Each camera pod of an inspection robot needs a permanent label that someone standing below can find. It goes on the pod's powder-coated underside, on a flat area 76 mm across the pod and 74 mm along it, bounded at both ends by shallow screw recesses that must stay reachable. The pod is splashed, wiped down and knocked now and then, and it is sealed, so the label may not need new holes through its wall. 400 a year.

Holes are ruled out, so the plate is glued, and a large flat back is what glue wants. I make it 50 × 48 mm. That leaves 13 mm on either side across the pod and 26 mm to share between the two screw recesses, so a driver still reaches them.

It is cut by laser from 0.5 mm 5052 sheet and anodised. That is thin enough to offer no edge for a cloth to catch, yet stiff enough to stay flat while the glue sets. Anodised aluminium also stands wiping better than a printed film.

The corners have a 2 mm radius, because a sharp corner is where a glued plate starts to lift. Apart from its marking there is nothing else to make: no holes, no bends and no left or right version, so one plate serves both pods.

CAD program (CadQuery, mm):

```python
"""Name plate."""

import cadquery as cq

LABEL = (50, 48)


def plate(length, width, t, r):
    return cq.Workplane("XY").rect(length, width).extrude(t).edges("|Z").fillet(r)


result = plate(*LABEL, 0.5, 2)
```
